A controller chip gives off 6 W through a flat metal lid, 24 x 24 mm. An aluminium heat sink with a skimmed face covers the lid and overhangs it on every side. Two springs press the sink down with about 10 N each.

Design what goes between them. It has to fill the small unevenness of both faces and cost no more than 2 K at full power. It arrives at the line already on the sink, so it must stay there while the sink is turned over and set down. A repairer must be able to lift the sink off again. The lid runs at up to about 80 °C for years. One per card, 200,000 a year.

Grease would conduct well, but it has to be dosed and cannot ride on the sink to the line. A soft sheet can: silicone filled with ceramic, 3 W/mK, with adhesive on one face only, so it stays with the sink and parts from the lid.

It covers the lid, 24 x 24 mm, all but the tips of its corners, because bare lid is lost area. At 0.25 mm thick the drop in the sheet itself is 6 x 0.00025 / (3 x 0.000575) = 0.9 K. The adhesive and the contact at both faces add to that, and may take no more than the other 1.1 K. So the sheet must be chosen by its whole resistance under the springs' pressure, adhesive and contact included: at most 2 x 5.75 / 6 = 1.9 K·cm²/W. The springs' 20 N spread over 575 mm² gives about 35 kPa, a light pressure, so the filler must be soft.

The pad is cut with a steel-rule die. Its 1 mm corner radii suit the bent rule and are less apt to lift than sharp corners.

The part in FreeCAD (millimetres):

```python
"""Thermal pad."""

import FreeCAD as App
import Part
from FreeCAD import Vector

LID_W = 24
PAD_T = 0.25
PAD_R = 1

pad = Part.makeBox(LID_W, LID_W, PAD_T, Vector(-LID_W / 2, -LID_W / 2, 0))
corners = [
    e for e in pad.Edges
    if abs(e.Vertexes[0].Z - e.Vertexes[1].Z) > PAD_T / 2
]
result = pad.makeFillet(PAD_R, corners)

Part.show(result)
```
